A folding drone arm is locked by a bolt that slides but can't turn. This part lets a finger knob drive it out and back. Make 1,200 a year.

Datum: the back face of the withdrawn bolt; positive toward the knob.
- Bolt: 15 mm long, 8 mm across, tapped M4 x 0.7 right through; the hand of thread follows this part. It moves 7 mm away from the datum to lock.
- Clockwise turning must lock.
- Guide: 8 mm bore up to +1.5 mm, then a 6.1 mm hole up to +3.0 mm, open to the knob.
- Knob: its inner floor lies at +3.2 mm and its face at +7.0 mm; bore 4.97 mm. It must not slip.
- This part stays in place lengthwise while it turns, and is inserted from the bolt's side.
- Up to 0.5 N m by hand; greased, friction about 0.1.
- Pesticide mist and wash water.

Clockwise has to push the bolt away, so the thread is left-handed. Ten turns at 0.7 mm give the 7 mm.

A collar, 7.8 mm across and 1.5 mm thick, runs in the guide's bore and bears on the step to the 6.1 mm hole. It takes the thrust and is the withdrawn bolt's stop. The 6 mm journal is 1.7 mm long in a 1.5 mm hole, which leaves 0.2 mm of end play under the knob. The 5 mm stem is knurled and pressed into the knob.

The thread reaches 14.5 mm down, so about 7 mm still engages when the bolt is fully out.

With friction in thread and collar, 0.5 N m pushes the bolt with about 0.75 kN. The weakest section is the 3 mm thread relief under the collar: 750 / 7.07 = 106 MPa, plus some twist. Stainless 303 carries that, resists the spray and turns cleanly. Every surface is round about one axis, so the lathe makes it all.

CAD program (CadQuery, mm):

```python
"""Lock screw."""

import cadquery as cq

PITCH = {3: 0.5, 4: 0.7, 5: 0.8, 6: 1, 8: 1.25, 10: 1.5, 14: 1.5}  # M14 is fine
LUG_Y = 32
BOLT_L = 15
CONE_Y = 15
LOCK_M, LOCK_TURNS, LOCK_L, LOCK_RELIEF = 4, 10, 14.5, (3, 1.3)  # a left-hand thread, so that turning the knob clockwise locks
LOCK_TRAVEL, LOCK_END_PLAY = LOCK_TURNS * PITCH[LOCK_M], 0.2
LOCK_COLLAR_D = 7.8
LOCK_COLLAR_T = 1.5
JOURNAL_D = 6
JOURNAL_L = 1.5
STEM_D = 5
BOLT_BACK = CONE_Y + BOLT_L + LOCK_TRAVEL - LUG_Y
GUIDE_TOP = BOLT_BACK + LOCK_COLLAR_T
LOCK_INSERT_TOP = GUIDE_TOP + JOURNAL_L
KNOB_L = 10.5
KNOB_LOW = 1.5
KNOB_HOLLOW = LOCK_INSERT_TOP + LOCK_END_PLAY - KNOB_LOW


def turned(points):
    """The half section through (radius, z) points, to be revolved about z."""
    return cq.Workplane("XZ").polyline(points).close()


def lock_screw_outline():
    """From the tip, past thread, collar and journal, to the end of the stem, which is knurled for the knob; z = 0 is the collar's underside."""
    r, c, j, s, (neck, relief) = LOCK_M / 2, LOCK_COLLAR_D / 2, JOURNAL_D / 2, STEM_D / 2, LOCK_RELIEF
    shoulder, end = KNOB_LOW + KNOB_HOLLOW - BOLT_BACK, KNOB_LOW + KNOB_L - BOLT_BACK
    shank = [(neck / 2, -LOCK_L), (r, r - neck / 2 - LOCK_L), (r, -relief), (neck / 2, -relief), (neck / 2, 0)]
    return [*shank, (c, 0), (c, LOCK_COLLAR_T), (j, LOCK_COLLAR_T), (j, shoulder), (s, shoulder), (s, end - 0.4), (s - 0.4, end)]


outline = lock_screw_outline()
screw = turned([(0, -LOCK_L), *outline, (0, outline[-1][1])]).revolve(360, (0, 0, 0), (0, 1, 0))

result = screw
```
